This is the front half of a toy robot's body, with its toes; it carries most of the inner parts. Origin on the table at mid-body, y backward, z up, mm.

- Rear half: meets at y = 0; six 2.6 × 8 screws from behind at (x, z) ±14.5, 11.5; ±63.5, 11.5; ±17, 82.
- Head: 28 neck; 37 × 2.8 flange, top at z 96.7, with a 3.3 notch against turning; below it a 31.4 neck ring with a foam washer, underside at z 87.9.
- Arms: 12.2 pegs, 18 flanges, 12 × 1.5 O-rings; axes through (±38.5, 0, 71), rising 18° outward; 3 N m each.
- Chest cover, 1.9 thick: 2.2 × 6.5 screws ±22, 74; ±27, 47.5.
- Keys: 33 flange at z 55, with a tab 3 wide that reaches 18.5 from its centre, 25° below +x; frame seated at y −29.2, 2.6 × 8 screws ±20.5, 52.5; 0, 75.5; 110 N push.
- Cell: 18.6 × 69 along x at y −12, z 26; 2.6 × 8 clamp screws x ±43.
- Main board: y −11, 2.2 × 6.5 screws ±14, 41.5; ±14, 70.5.
- Microphone boots: 8, at z 86.5 and 25.5.
- Sole plates: 57.7 × 79.7, centred x ±39, with a 63.2 × 85.2 flange inside the foot, z 3.7 to 5.2.
- Indoors; 50,000 a year.

So many mounts in one piece, 50,000 times a year, call for an injection moulding. ABS gives a good outer surface and takes tapping screws. The wall is 2.2 mm thick, and its bosses and ribs are drawn along y with 0.6° of draft. The neck, arm and sole openings are cut by the seam, so they need no slides.

A lip 1.8 mm high aligns the rear half. It stops 11 mm from each arm axis, where the shells close flat and give the O-ring an even track. Each gland is 14.7 mm across: with the 12.2 mm peg it leaves 1.25 mm for a 1.5 mm cord, a squeeze of one sixth.

Four blades take the cell up to its middle. The clamp's bosses have gussets, because they stand tall and take the cell's weight in a fall. The key frame's three bosses share the 110 N push, with about 49 N on each of the lower two when it comes at z 55. A rib under the collar enters the neck's notch, and two ramped ribs lift the neck from below.

The part in FreeCAD (millimetres):

```python
"""Body front."""

import math
import FreeCAD as App
import Part
from FreeCAD import Vector

WALL = 2.2
DRAFT = 0.6
SLOPE = math.tan(math.radians(DRAFT))
REVEAL = 0.15  # each shell stops this short of the seam's plane
LAND, LIP_PLAY, LIP_H = 1.0, 0.15, 1.8  # lip joint along the seam
RIB = 1.2
PLAY = 0.2  # a side, between mouldings that must go together
BIG_PILOT = 2.1
BIG_BOSS = 5.4
SMALL_PILOT, SMALL_HOLE, SMALL_BOSS = 1.8, 2.4, 4.6
CORE_REACH = 10  # diameters
MEET = 8  # the rear shells' screw wells reach this far into the front shells
HEAD_Z = 144
CHIN = -45
STUB_D = 28
STUB_FLANGE_T = 2.8
NECK_KEY = 3
STUB_TAIL = 3
NECK_RING_T = 1.6
NECK_FOAM_SET = 1.4
SHELF_X, SHELF_Y, SHELF_H, SHELF_RAMP = 8, -8, 8, (2.5, 1)  # the body's ribs under the neck ring
BELLY_Z, BELLY_R, BELLY_UP, BELLY_DOWN, BELLY_FULL = 52.5, 44, 50, 42.5, 2.4
HIP_PROUD, HIP_DROP, HIP_EDGE = 0.6, 0.5, 0.6  # the white hips stand proud of the panels; the collar hardly does
CROTCH, NECK_TOP, NECK_R, NECK_FLARE = 13.5, HEAD_Z + CHIN - 0.1, 23.5, 3
FOOT_X, FOOT_R, FOOT_Z, FOOT_UP, TOE = 39, 34.5, 4, 38, 46.5
FOOT_BASE, RIM_Z, RIM_GROOVE, RIM_EDGE = 1.0, 5, 0.4, 0.9
PANEL_SEAT = 2.0
HIP_V, HIP_SIDE, COLLAR_SIDE, COLLAR_Z, BIB_V = 30.5, 47, 94.5, 90, 73.5
CHEST = [(0, HIP_V, 15), (50, HIP_SIDE, 0), (50, COLLAR_SIDE, 0), (13, COLLAR_Z, 4), (0, BIB_V, 9)]
PANEL_SCREWS = [(-22, 74), (22, 74), (-27, 47.5), (27, 47.5)]
PANEL_BOSS_Y, CUP_WALL, CUP_FLOOR = -25.5, 1.4, 1.6
BODY_SCREWS = [(foot + x, 11.5) for foot in (-FOOT_X, FOOT_X) for x in (-24.5, 24.5)] + [(-17, 82), (17, 82)]
SOLE_X = 29
SOLE_Y = 40
SOLE_TOP = 5.2
SOLE_RIB_X, SOLE_RIB_Y = 9, -34
SHOULDER_X, SHOULDER_Z, SHOULDER_TILT = 38.5, 71, 18
SHOULDER_IN, SHOULDER_BORE, SHOULDER_LAND = -5.6, 12.5, 11  # the lip joint stops SHOULDER_LAND from the axis
GLAND_D = 14.7
GLAND_L = 1.8
GLAND_FLARE = 0.35
KEY_Z, KEY_BOARD_Y = 55, -28
RING_FLANGE_D = 33
RING_TAB = (18.5, 3)
RING_TAB_TURN = -25
FRAME_EAR_T = 1.2
KEY_EARS = [(-20.5, -2.5), (20.5, -2.5), (0, 20.5)]  # uneven, so that frame and board fit one way only
KEY_WINDOW_D = RING_FLANGE_D + 1.2
KEY_SCREWS = [(x, KEY_Z + z) for x, z in KEY_EARS]
MICS = [(86.5, 3, -25.5), (25.5, 2, -30.6)]
MIC_MOUTH = 0.3  # the broken edge of each hole
BOOT_L = 4.4
MIC_POCKET = 7.8
MIC_CHAMBER = 5
MIC_WEB_W, MIC_WEB_Z = 13, (81, 85.2)  # joins the collar's tube to the ledge of the panel's seat
CELL_D, CELL_L, CELL_Y, CELL_Z = 18.6, 69, -12, 26  # 18650 with its protection board; such packs are 68 to 70 long
CRADLE_X, CRADLE_HORN, CRADLE_LEAD_IN = (-27, -20, 20, 27), 5.2, 0.8
CLAMP_SCREW_X = 43
CLAMP_SCREWS = [(-CLAMP_SCREW_X, CELL_Z), (CLAMP_SCREW_X, CELL_Z)]
MAIN_Y = -11
MAIN_SCREWS = [(-14, 41.5), (14, 41.5), (-14, 70.5), (14, 70.5)]
STUB_END = NECK_TOP - WALL - STUB_FLANGE_T - STUB_TAIL
NECK_RING_Z = STUB_END - NECK_FOAM_SET
SHOULDERS = [
    App.Placement(Vector(0, 0, 0), App.Rotation(Vector(0, 0, 1), turn))
    * App.Placement(Vector(SHOULDER_X, 0, SHOULDER_Z), App.Rotation(Vector(0, 1, 0), -SHOULDER_TILT))
    for turn in (0, 180)
]


def prism(points, way):
    """A polygon, extruded along the vector way."""
    points = [Vector(*point) for point in points]
    return Part.Face(Part.makePolygon(points + points[:1])).extrude(way)


def ellipse(centre, major, minor):
    return Part.Wire([Part.Ellipse(centre + major, centre + minor, centre).toShape()])


def crossing(f, low, high):
    """Where f, which falls between low and high, passes through zero."""
    for _ in range(60):
        middle = (low + high) / 2
        if f(middle) > 0:
            low = middle
        else:
            high = middle
    return (low + high) / 2


def pin(x, z, d, y0, y1):
    return Part.makeCylinder(d / 2, abs(y1 - y0), Vector(x, min(y0, y1), z), Vector(0, 1, 0))


def cone(x, z, d0, y0, d1, y1):
    return Part.makeCone(d0 / 2, d1 / 2, abs(y1 - y0), Vector(x, y0, z), Vector(0, y1 - y0, 0))


def post(x, z, d, tip, root):
    """A round boss or core along y, d across at its tip, with draft toward its root."""
    return cone(x, z, d, tip, d + 2 * SLOPE * abs(root - tip), root)


def block(x0, x1, z0, z1, tip, root):
    """A rib or core along y, of these sizes at its tip, with draft toward its root."""
    more = SLOPE * abs(root - tip)
    x0, x1 = min(x0, x1), max(x0, x1)
    a, b = (x0, x1, z0, z1), (x0 - more, x1 + more, z0 - more, z1 + more)
    if tip > root:
        a, b = b, a
    return Part.makeWedge(a[0], min(tip, root), a[2], b[2], b[0], a[1], max(tip, root), a[3], b[3], b[1])


def ramp(x, tip, z, length, drop):
    """What is cut from the corner of a rib's tip at height z, to lead a piece onto it."""
    x -= RIB
    return prism([(x, tip + length, z - 2 * drop), (x, tip + length, z + drop), (x, tip - 2 * length, z + drop)], Vector(2 * RIB, 0, 0))


def within(half_width, z0, z1):
    """The flats that bound a half shell: of these sizes at the seam, closing in with draft."""
    less = SLOPE * 70
    return block(less - half_width, half_width - less, z0 + less, z1 - less, -70 - REVEAL, -REVEAL)


def pilot(x, z, d, mouth, floor):
    """A tapping screw's pilot hole with its lead-in; it has draft, and is d across halfway along the screw's grip."""
    core = cone(x, z, d + 2 * SLOPE * d, mouth, d + 2 * SLOPE * (d - abs(floor - mouth)), floor)
    return core.fuse(cone(x, z, d + 0.6, mouth, d - 0.2, mouth + math.copysign(0.4, floor - mouth)))


def boss(x, z, d, hole, tip, root=-60):
    """A screw boss, cored down to the wall that it stands on, or as far as its core pin may reach."""
    return post(x, z, d, tip, root).cut(pilot(x, z, hole, tip, tip - CORE_REACH * hole))


def seam(shape):
    """The faces that a half shell shows on the seam."""
    return [face for face in shape.Faces if abs(face.CenterOfMass.y + REVEAL) < 1e-3]


def tongue(shell, inner):
    """The front shell's lip: that part of its rim which lies within the form inner."""
    bounds = seam(inner)
    return [strip.extrude(Vector(0, LIP_H, 0)) for rim in seam(shell) for bound in bounds for strip in rim.common(bound).Faces]


def rooted(features, form):
    """Bosses and ribs, cut off where they run into the wall."""
    return [solid for feature in features for solid in feature.common(form).Solids]


def egg(r, up, down, degrees, full=2):
    """A point of an egg's outline, so many degrees above its widest place; full is 2 for an elliptic lower half."""
    c, s = math.cos(math.radians(degrees)), math.sin(math.radians(degrees))
    if s >= 0:
        return r * c, up * s
    swell = (abs(c) ** full + abs(s) ** full) ** (-1 / full)
    return r * c * swell, down * s * swell


def meridian(depth, drop):
    """The outline of the torso's egg, from its bottom to its top."""
    outline = [egg(BELLY_R - depth, BELLY_UP - depth, BELLY_DOWN - depth, a, BELLY_FULL) for a in range(-80, 81, 10)]
    curve = Part.BSplineCurve()
    curve.interpolate([Vector(0, y, BELLY_Z - drop + z) for y, z in outline])
    return curve.toShape()


def belly(depth, drop=0):
    """The torso's egg."""
    side = meridian(depth, drop)
    bottom, top = side.valueAt(side.FirstParameter), side.valueAt(side.LastParameter)
    rest = Part.makePolygon([top, Vector(0, 0, top.z), Vector(0, 0, bottom.z), bottom])
    return Part.Face(Part.Wire([side] + rest.Edges)).revolve(Vector(0, 0, 0), Vector(0, 0, 1), 360)


def chest_form(depth, flat):
    """The torso's egg with its two shoulder flats, which lie at x = flat along the shoulders' axes."""
    flats = []
    for side in (1, -1):
        corners = [(flat - 30 * SLOPE, -30), (20, -30), (20, 30), (flat + 30 * SLOPE, 30)]
        beside = prism([(side * x, y, -30) for x, y in corners], Vector(0, 0, 60))
        shoulder = App.Placement(Vector(side * SHOULDER_X, 0, SHOULDER_Z), App.Rotation(Vector(0, 1, 0), -side * SHOULDER_TILT))
        flats.append(beside.transformed(shoulder.toMatrix()))
    return belly(depth).cut(flats)


def panel_outline(grow, y):
    """A panel's outline at y, grown by so much."""
    corners = CHEST + [(-x, z, r) for x, z, r in reversed(CHEST) if x]
    bends = []
    for before, (x, z, r), after in zip(corners[-1:] + corners[:-1], corners, corners[1:] + corners[:1]):
        a = Vector(x - before[0], 0, z - before[1]).normalize()
        b = Vector(after[0] - x, 0, after[1] - z).normalize()
        dot, turn = a.dot(b), a.x * b.z - a.z * b.x
        corner = Vector(x, y, z) + Vector(a.z + b.z, 0, -a.x - b.x) * (grow / (1 + dot))
        radius = r + math.copysign(1, turn) * grow if r else 0
        leg = radius * abs(turn) / (1 + dot)
        gap = radius * (1 / math.sqrt((1 + dot) / 2) - 1)
        bends.append((corner - a * leg, corner + (b - a).normalize() * gap, corner + b * leg, radius))
    edges = []
    for (start, middle, end, radius), following in zip(bends, bends[1:] + bends[:1]):
        if radius:
            edges.append(Part.Arc(start, middle, end).toShape())
        edges.append(Part.makeLine(end, following[0]))
    return Part.Wire(edges)


def panel_prism(grow):
    """A panel's outline, grown by so much, drawn along the pull with draft."""
    return Part.makeLoft([panel_outline(grow + 50 * SLOPE, -50), panel_outline(grow - 2 * SLOPE, 2)], True, True)


def foot_form(depth):
    """Half a foot's dome, about its own middle."""
    size = App.Matrix()
    size.scale(Vector(FOOT_R - depth, TOE - depth, FOOT_UP - depth))
    # the sphere's poles and its seam lie outside the half that is kept
    dome = Part.makeSphere(1, Vector(0, 0, 0), Vector(0, 0.03, 1)).transformGeometry(size)
    return dome.translated(Vector(0, 0, FOOT_Z)).common(within(50, FOOT_BASE + depth, 60))


def body_form(depth):
    """Half the white body: collar, hips and feet, and between them the seat of the panel."""
    flat = -PANEL_SEAT + (SHOULDER_IN + PANEL_SEAT) * depth / WALL
    side = meridian(depth - HIP_PROUD, HIP_DROP)
    first, last = side.FirstParameter, side.LastParameter
    neck, flare = NECK_R - depth, 0 if depth else NECK_FLARE
    end = crossing(lambda u: side.valueAt(u).y + flare * side.tangentAt(u).z - neck - flare, (first + last) / 2, last)
    bottom, spot, along = side.valueAt(first), side.valueAt(end), side.tangentAt(end)
    outward = Vector(0, along.z, -along.y)
    centre = spot + outward * flare
    base = Vector(0, neck, centre.z)
    edges = [side.Curve.toShape(first, end)]
    if flare:
        middle = centre - (outward + Vector(0, 1, 0)).normalize() * flare
        edges.append(Part.Arc(spot, middle, base).toShape())
    top = BELLY_Z - HIP_DROP + BELLY_UP + 5
    edges += Part.makePolygon([base, Vector(0, neck, top), Vector(0, 0, top), Vector(0, 0, bottom.z), bottom]).Edges
    form = Part.Face(Part.Wire(edges)).revolve(Vector(0, 0, 0), Vector(0, 0, 1), 360)
    form = form.common(within(60, CROTCH + depth, NECK_TOP - depth))
    form = form.cut(panel_prism(depth).cut(chest_form(PANEL_SEAT + depth, flat)))
    if not depth:
        hips = min((face for face in form.Faces if isinstance(face.Surface, Part.SurfaceOfRevolution)), key=lambda face: face.CenterOfMass.z)
        form = form.makeFillet(HIP_EDGE, [edge for edge in hips.Edges if edge.CenterOfMass.y < -1 and edge.CenterOfMass.z > CROTCH + 5])
    foot = foot_form(depth)
    return form.fuse([foot.translated(Vector(x, 0, 0)) for x in (-FOOT_X, FOOT_X)]).removeSplitter()


def body_shell():
    """The wall, the openings on the seam and the lip joint."""
    shell = body_form(0)
    # each foot's rim: a broken edge below it and a line above it
    steps = [(FOOT_BASE - 0.2, RIM_EDGE), (FOOT_BASE + 1.7, -0.3), (RIM_Z - 0.6, -0.2), (RIM_Z, RIM_GROOVE), (RIM_Z + 0.5, -0.1)]
    groove = Part.Face(ellipse(Vector(0, 0, steps[0][0]), Vector(0, TOE + 2, 0), Vector(-FOOT_R - 2, 0, 0)))
    groove = groove.extrude(Vector(0, 0, steps[-1][0] - steps[0][0]))
    rims = [ellipse(Vector(0, 0, z), Vector(0, TOE - depth, 0), Vector(depth - FOOT_R, 0, 0)) for z, depth in steps]
    groove = groove.cut(Part.makeLoft(rims, True, True))
    shell = shell.cut([groove.translated(Vector(x, 0, 0)) for x in (-FOOT_X, FOOT_X)])
    shell = shell.cut(body_form(WALL))
    shell = shell.cut(body_openings())
    # round each shoulder the lip stops, and the shells close flat on each other
    lands = [strip for rim in seam(shell) for zone in shoulder_zones(-0.4) for strip in rim.common(zone).Faces]
    lip = [piece for strip in tongue(shell, body_form(LAND + LIP_PLAY)) for piece in strip.cut(shoulder_zones(0)).Solids]
    return shell.fuse(lip + [land.extrude(Vector(0, REVEAL, 0)) for land in lands]).removeSplitter()


def shoulder_zones(grow):
    """The stretch of the seam round each shoulder's bore."""
    half = SHOULDER_LAND + grow
    return [Part.makeBox(14, 10, 2 * half, Vector(-10, -5, -half)).transformed(shoulder.toMatrix()) for shoulder in SHOULDERS]


def shoulder_core():
    """A shoulder's bore and the O-ring's gland behind it; both flare at the seam, so that closing the body nips nothing."""
    cores = []
    x = SHOULDER_IN - 1
    for d, end in ((SHOULDER_BORE, 2), (GLAND_D, SHOULDER_IN + GLAND_L)):
        top = d / 2 + GLAND_FLARE
        flare = [(0, top), (-2, top - 0.8), (-2, 0.8 - top), (0, -top), (2, 0.8 - top), (2, top - 0.8)]
        cores.append(Part.makeCylinder(d / 2, end - x, Vector(x, 0, 0), Vector(1, 0, 0)))
        cores.append(prism([(x, y, z) for y, z in flare], Vector(end - x, 0, 0)))
    return cores[0].fuse(cores[1:]).removeSplitter()


def body_openings():
    """The bores for the neck and the arms, and the holes for the soles."""
    core = shoulder_core()
    cores = [Part.makeCylinder(STUB_D / 2 + PLAY, WALL + 3, Vector(0, 0, NECK_TOP - WALL - 1))]
    cores += [core.transformed(shoulder.toMatrix()) for shoulder in SHOULDERS]
    for x in (-FOOT_X, FOOT_X):
        sole = Part.Face(ellipse(Vector(x, 0, 0), Vector(0, SOLE_Y, 0), Vector(-SOLE_X, 0, 0)))
        cores.append(sole.extrude(Vector(0, 0, FOOT_BASE + WALL + 1)))
    return cores


def neck_seat():
    """The key that keeps the head from turning, and two ribs whose ramps lift the neck ring against its foam."""
    under_lip, shelf = NECK_TOP - WALL, NECK_RING_Z - NECK_RING_T - 0.04
    key = block(-NECK_KEY / 2, NECK_KEY / 2, under_lip - STUB_FLANGE_T, under_lip + 0.6, -STUB_D / 2 - 1.3, -30)
    return [key] + [block(x - RIB / 2, x + RIB / 2, shelf - SHELF_H, shelf, SHELF_Y, -40).cut(ramp(x, SHELF_Y, shelf, *SHELF_RAMP)) for x in (-SHELF_X, SHELF_X)]


def body_fittings():
    """What both body shells carry: cups for the panel's bosses, the neck's seat, and ribs that hold the soles down."""
    cups = [post(x, z, SMALL_BOSS + 0.6 + 2 * CUP_WALL, PANEL_BOSS_Y + CUP_FLOOR, -60) for x, z in PANEL_SCREWS]
    spots = [foot + x for foot in (-FOOT_X, FOOT_X) for x in (-SOLE_RIB_X, SOLE_RIB_X)]
    return cups + neck_seat() + [block(x - RIB / 2, x + RIB / 2, SOLE_TOP + 0.08, SOLE_TOP + 6, SOLE_RIB_Y, -60) for x in spots]


def panel_cups():
    return [post(x, z, SMALL_BOSS + 0.6, PANEL_BOSS_Y, -60).fuse(pin(x, z, SMALL_HOLE, PANEL_BOSS_Y - 1, PANEL_BOSS_Y + CUP_FLOOR + 1)) for x, z in PANEL_SCREWS]


def mic_tube(z, floor):
    """The tube behind a microphone's hole: a sound chamber, and the boot's pocket with its lead-in."""
    mouth = floor + BOOT_L + 0.2
    cores = [pin(0, z, MIC_POCKET, floor, mouth), cone(0, z, MIC_POCKET + 0.6, mouth, MIC_POCKET - 0.2, mouth - 0.4), post(0, z, MIC_CHAMBER, -60, floor)]
    tube = post(0, z, MIC_POCKET + 2 * RIB, mouth, -60)
    if z > BELLY_Z:
        tube = tube.fuse(block(-MIC_WEB_W / 2, MIC_WEB_W / 2, *MIC_WEB_Z, floor, -60).cut(belly(PANEL_SEAT + WALL)))
    return tube.cut(cores)


def mic_holes():
    """The microphones' holes, each with a broken edge."""
    holes = []
    skin = meridian(-HIP_PROUD, HIP_DROP)
    for z, d, floor in MICS:
        spot = crossing(lambda u: z - skin.valueAt(u).z, skin.FirstParameter, skin.LastParameter)
        point, tangent = skin.valueAt(spot), skin.tangentAt(spot)
        mouth, along = Vector(0, -point.y, point.z), Vector(0, -tangent.y, tangent.z)
        edge = []
        for depth, more in ((-MIC_MOUTH, 2 * MIC_MOUTH), (2 * MIC_MOUTH, -MIC_MOUTH)):
            r = d / 2 + more
            edge.append(ellipse(mouth + Vector(0, depth / along.z, 0), along * (r / along.z), Vector(r, 0, 0)))
        holes += [post(0, z, d, floor, -60), Part.makeLoft(edge, True, True)]
    return holes


def key_window():
    """The opening for the keys, with the notch for the ring's tab."""
    reach, half = RING_TAB[0] + 0.6, RING_TAB[1] / 2 + 0.3
    turn = App.Placement(Vector(0, 0, KEY_Z), App.Rotation(Vector(0, 1, 0), -RING_TAB_TURN))
    return post(0, KEY_Z, KEY_WINDOW_D, -33, -60).fuse(block(10, reach, -half, half, -33, -60).transformed(turn.toMatrix()))


def cradle():
    """Four blades that take the cell up to its middle."""
    r, tip = CELL_D / 2, CELL_Y + 0.5
    lead_in = [(-0.8, 0.2 - r), (1, -r - CRADLE_LEAD_IN), (1, r + CRADLE_LEAD_IN), (-0.8, r - 0.2)]
    bed = [
        Part.makeCylinder(r, 2 * CELL_L, Vector(-CELL_L, CELL_Y, CELL_Z), Vector(1, 0, 0)),
        prism([(-CELL_L, CELL_Y + y, CELL_Z + z) for y, z in lead_in], Vector(2 * CELL_L, 0, 0)),
    ]
    return [block(x - RIB / 2, x + RIB / 2, CELL_Z - r - CRADLE_HORN, CELL_Z + r + CRADLE_HORN, tip, -60).cut(bed) for x in CRADLE_X]


shell = body_shell()
fittings = body_fittings()
fittings += [boss(x, z, BIG_BOSS, BIG_PILOT, -MEET) for x, z in BODY_SCREWS]
fittings += [boss(x, z, BIG_BOSS, BIG_PILOT, CELL_Y) for x, z in CLAMP_SCREWS]
fittings += [post(x, z, BIG_BOSS, KEY_BOARD_Y - FRAME_EAR_T, -60) for x, z in KEY_SCREWS]
fittings += [boss(x, z, SMALL_BOSS, SMALL_PILOT, MAIN_Y) for x, z in MAIN_SCREWS]
fittings += [mic_tube(z, floor) for z, _, floor in MICS]
fittings += cradle()
fittings += [block(x + math.copysign(BIG_PILOT - 0.3, x), 1.5 * x, z - RIB / 2, z + RIB / 2, CELL_Y - 3, -60) for x, z in CLAMP_SCREWS]  # gussets
shell = shell.fuse(rooted(fittings, body_form(LAND))).removeSplitter()
shell = shell.cut(panel_cups())
shell = shell.cut(key_window())
shell = shell.cut([pilot(x, z, BIG_PILOT, KEY_BOARD_Y - FRAME_EAR_T, KEY_BOARD_Y - 6.9) for x, z in KEY_SCREWS])
for hole in mic_holes():
    shell = shell.cut(hole)

result = shell
Part.show(result)
```
